- Needed: 3,000 a year, for a pocket carabiner that meets sweat and lint.
- It closes the strap hook and the key loop together and must return by itself, with no small bits that clog or drop out.
- Datum: centre of the frame's front pivot hole, x along the shut gate, y away from the opening side.
- Frame: 4.6 mm thick. Front hole 2.1 mm, entered from the near face. Rear hole 2.5 mm at (−3.7, 0.78), entered from the far face. The holes are countersunk to 2.7 mm (front) and 3.4 mm (rear), which clears the stubs' root radii. A groove in the far face, 3 mm wide and 3 mm deep, leads the rear stub up to its hole, so the legs spread less.
- The key loop's foot fills x = 7.4 to 11.2, down to y = 1.
- The nose's lip fills x = 26.5 to 28.9, down to y = −0.5. Behind it a notch, with its ceiling at y = 1.5, runs to x = 32.5.
- Travel: 29° about the rear hole, with at most 15 N at the tip.
- Loads: 100 N from a thumb when open; 160 N of lengthwise pull when shut.
- Overall width: 10 mm at most.

With two holes 3.7 mm apart, a leg on each turns about its own centre, and swinging the gate forces the legs out of plane. That makes the gate its own spring. It is a flat U, laser-cut from 3 mm Ti-6Al-4V, which yields only at 0.72% strain, with both stubs in one piece and milled round.

The long leg sits bent up by 2°. It is bent to 4.2° when free, so it is strained by 0.85 mm when shut and 2.7 mm fully open.

The slot is 5.2 mm wide round the boss and foot, 2.4 mm in the middle, and 5.2 mm again as a window for the lip. The legs beside the window are 1.9 mm wide and the crossbar is 2.8 mm; slimmer ones would close more weakly. The window's corners have 3 and 2 mm radii against fatigue.

Overall width is 9 mm. The 160 N pull adds 160 / 5.7 = 28 MPa of plain tension if one leg takes it all.

The model, in FreeCAD:

```python
"""Gate, as it sits when shut. Origin and x are the brief's; z is the brief's y, and y runs across the gate towards the frame's far face."""

import FreeCAD as App
import Part
from FreeCAD import Vector
from math import radians, sqrt

edge_r = 0.4  # edges of frame and gate: chamfered, then tumbled about this round
large_r, middle_r, small_r = 2, 1, 0.5  # corners of their outlines
stagger = 3.7  # between the two holes: each leg turns about its own, which twists the gate
gate_width, gate_t, crown_r = 9, 3, 16
gate_length = 32.1
fork_width, fork_to, fork_r = 5.2, 12, 1.2
slot_width, slot_from, slot_to = 2.4, 13.3, 24
window_width, window_from, window_to = 5.2, 25.3, 29.3
blend_r, window_r = 3, 2  # the window's corners, wide against fatigue
taper_length, taper = 5.3, 0.6
rear_stub, rear_stub_d = 4.5, 2.4
front_stub, front_stub_d = 1.8, 1.8
front_lag = 0.1  # the front stub stands so far behind its hole's centre, and creeps onto it as the gate opens
stub_stock, stub_chamfer, root_r = 0.15, 0.2, 0.75
set_x, set_r, set_angle = 18.5, 12, 2  # the long leg is bent up here, and sits at this angle


def leg(hypotenuse, other):
    return sqrt(hypotenuse**2 - other**2)


stubs = [(-front_lag, -1, front_stub, front_stub_d), (-stagger, 1, rear_stub, rear_stub_d)]


def gate_outline():
    """The corners of the flat U, its stubs still square: (place, rounding) along the short and the long leg."""
    legs = []
    for x, side, stub, d in stubs:
        end, root = x - d / 2 - stub_stock, x + d / 2 + stub_stock
        corners = [
            (gate_length - crown_r + leg(crown_r, gate_width / 2), gate_width / 2, large_r),
            (end + taper_length, gate_width / 2, 0),
            (end, gate_width / 2 - taper, middle_r),
            (end, fork_width / 2 - stub, 0),
            (root, fork_width / 2 - stub, 0),
            (root, fork_width / 2, 0),
            (fork_to, fork_width / 2, fork_r),
            (slot_from, slot_width / 2, small_r),
            (slot_to, slot_width / 2, small_r),
            (window_from, window_width / 2, blend_r),
            (window_to, window_width / 2, window_r),
        ]
        legs.append([((along, side * out), rounding) for along, out, rounding in corners])
    return legs


short, long = gate_outline()
long_side = [Vector(*place, -gate_t / 2) for place, _ in reversed(long)]
short_side = [Vector(*place, -gate_t / 2) for place, _ in short]
crown = Part.Arc(long_side[-1], Vector(gate_length, 0, -gate_t / 2), short_side[0]).toShape()
outline = Part.Wire(
    Part.makePolygon(long_side).Edges + [crown] + Part.makePolygon(short_side + long_side[:1]).Edges
)
flat = Part.Face(outline).extrude(Vector(0, 0, gate_t))
for place, rounding in short + long:
    if rounding:
        corner = Vector(*place, 0)
        edge = min(flat.Edges, key=lambda e: e.CenterOfMass.distanceToPoint(corner))
        flat = flat.makeFillet(rounding, [edge])
flat = flat.makeFillet(edge_r, [e for e in flat.Edges if abs(e.CenterOfMass.z) > gate_t / 2 - 0.001])

for x, side, stub, d in stubs:  # the stubs are cut round, with a radius at the root
    r, root, tip = x + d / 2, side * fork_width / 2, side * (fork_width / 2 - stub)
    arc_start, arc_end = Vector(r, root - side * root_r, 0), Vector(r + root_r, root, 0)
    sag = root_r * (1 - sqrt(0.5))
    root_arc = Part.Arc(arc_start, Vector(r + sag, root - side * sag, 0), arc_end).toShape()
    sides = Part.makePolygon([
        arc_end,
        Vector(r + 1.5 * root_r, root, 0),
        Vector(r + 1.5 * root_r, tip - side * stub_chamfer, 0),
        Vector(r - 2 * stub_chamfer, tip - side * stub_chamfer, 0),
        Vector(r, tip + side * stub_chamfer, 0),
        arc_start,
    ])
    profile = Part.Face(Part.Wire([root_arc] + sides.Edges))
    relief = profile.revolve(Vector(x, 0, 0), Vector(0, 1, 0), 360)
    flat = flat.cut(relief)

bend = radians(set_angle) * (set_r + gate_t / 2)
bend_x, bend_z = set_x + bend / 2, set_r + gate_t / 2
bend_axis = Vector(bend_x, 0, bend_z), Vector(0, 1, 0)
from_bend, after_bend = (
    max(
        flat.common(Part.makeBox(50, 50, 50, Vector(x - 50, -25, -25))).Solids,
        key=lambda s: s.CenterOfMass.y,
    )
    for x in (set_x + bend / 2, set_x - bend / 2)
)
bend_face = max(from_bend.Faces, key=lambda f: f.CenterOfMass.x)
bent = bend_face.revolve(*bend_axis, set_angle)

# the long leg is turned up from the bend on
after_bend = after_bend.translated(Vector(bend, 0, 0)).rotated(*bend_axis, set_angle)
result = flat.cut(from_bend).fuse(bent).fuse(after_bend).removeSplitter()
Part.show(result)
```
